All of the head's smaller cylinders need the same mounting eye at one or both ends: twelve on each machine, 1,200 a year. One design should do for all.

With the pin's axis as datum, the eye turns on a 25 mm pin in a stock bronze bush with graphite pockets, 28 mm outside and 25 mm long. It sits in forks as narrow as 26 mm. Its other end joins either a 25 mm round rod or a flat cylinder base, 26 mm from the axis.

The hardest case is a tilt cylinder pulling 34 kN, repeated at every tilt. Water, grit and the occasional missed greasing should be expected.

At 34 kN in repeated tension, a fillet weld round the outside of a rod would be the weak point. The eye's foot is therefore shaped for a weld that goes right through: it narrows to a 4 mm land, leaving an opening of about 40° on each side to fill. The finished joint then has the rod's whole section, 491 mm², and carries 69 MPa.

The blank is plasma cut from 25 mm S355 plate, which welds easily. That thickness matches both bush and rod, and leaves 1 mm in the narrowest fork. At this number a flat profile is cheaper than a machined fork or a forging.

Round the 28 mm seat the outside radius is 21 mm. The two walls beside the bush give (42 - 28) × 25 = 350 mm², or 97 MPa. Welding heat distorts a ring this thin, so the seat is finished afterwards and the bush pressed in last. Neither the eye nor its pin has a grease way, so grease goes in only while the pin is out; between times the bush's graphite lubricates the joint.

The part in FreeCAD (millimetres):

```python
"""Small eye."""

import math
import FreeCAD as App
import Part
from FreeCAD import Vector

pin = 25
eye_r = 21
eye_w = 25
foot = 26
ROOT_FACE = 4
BUSH_OD = {20: 23, 25: 28, 35: 39, 40: 44}  # ISO 3547 wrapped bushes

# Straights from the corners of the root face, tangent to the eye
half = ROOT_FACE / 2
angle = math.atan2(half, foot) + math.acos(eye_r / math.hypot(foot, half))
x, y = eye_r * math.cos(angle), eye_r * math.sin(angle)

upper, lower = Vector(x, y, 0), Vector(x, -y, 0)
root_upper, root_lower = Vector(foot, half, 0), Vector(foot, -half, 0)

outline = Part.Wire([
    Part.LineSegment(lower, root_lower).toShape(),
    Part.LineSegment(root_lower, root_upper).toShape(),
    Part.LineSegment(root_upper, upper).toShape(),
    Part.Arc(upper, Vector(-eye_r, 0, 0), lower).toShape(),
])
eye = Part.Face(outline).extrude(Vector(0, 0, eye_w))
bore = Part.makeCylinder(BUSH_OD[pin] / 2, eye_w + 2, Vector(0, 0, -1))

result = eye.cut(bore)
Part.show(result)
```
